Beside the pallet entry of a lift tower there is a tall gap, and a counterweight runs 150 mm behind it. Close it so that nobody can reach in. The gap is 260 mm wide, between a corner post and the entry's jamb, and 2,280 mm high, between two horizontal tubes; all four are mild steel. Measured from the gap's lower corner at the post, a signal lamp of 0.2 kg on a steel plate 116 mm high and 50 mm wide has its middle 180 mm across and 2,085 mm up. It has to be carried here. Somebody may lean on the closure with 300 N. It never needs to come off. 20 a year, for dry halls.

Mesh would keep hands out too, but it needs a frame, and the lamp would need a bracket. A plain sheet does both jobs in one piece.

I cut it by laser from 1.5 mm S235, and weld it to post, jamb and tubes. It goes in between four members that already stand welded, and at the gap's full 260 x 2,280 mm it wouldn't if they were at all tight. So it is 258 x 2,278 mm, and the welds bridge the 1 mm at each edge. With both long edges held, 300 N in the middle bends a strip as wide as the gap by 300 x 260 / 8 = 9.8 N m. That gives about 100 MPa, so neither folds nor ribs are needed. Without the weld at the post, the edge at the jamb would have to take 300 x 130 = 39 N m, about 400 MPa, and the sheet would yield.

The lamp's plate is welded straight on and leaves 55 mm to the jamb, room enough for the torch. There are no holes, because nothing here is ever taken off.

The model, in CadQuery:

```python
"""Short infill. The origin is on the post's face, 1,140 mm above the gap's lower corner; x runs toward the jamb."""

import cadquery as cq

TOWER_D = 2200
POST = (160, 160, 4)
TIE = (60, 60, 4)
SHORT_H = 2400
SIDE_SPAN = TOWER_D - 2 * POST[0]
CAR_Y = 130
SHEET_T = 1.5
PORTAL_Y = SIDE_SPAN / 2 - CAR_Y
INFILL_W = SIDE_SPAN - 2 * PORTAL_Y
INFILL_PLAY = 1  # at each edge; the welds to post, jamb and tubes bridge it

height = SHORT_H

result = (
    cq.Workplane("XY")
    .center(INFILL_W / 2, 0)
    .rect(INFILL_W - 2 * INFILL_PLAY, height - 2 * TIE[0] - 2 * INFILL_PLAY)
    .extrude(SHEET_T)
)
```
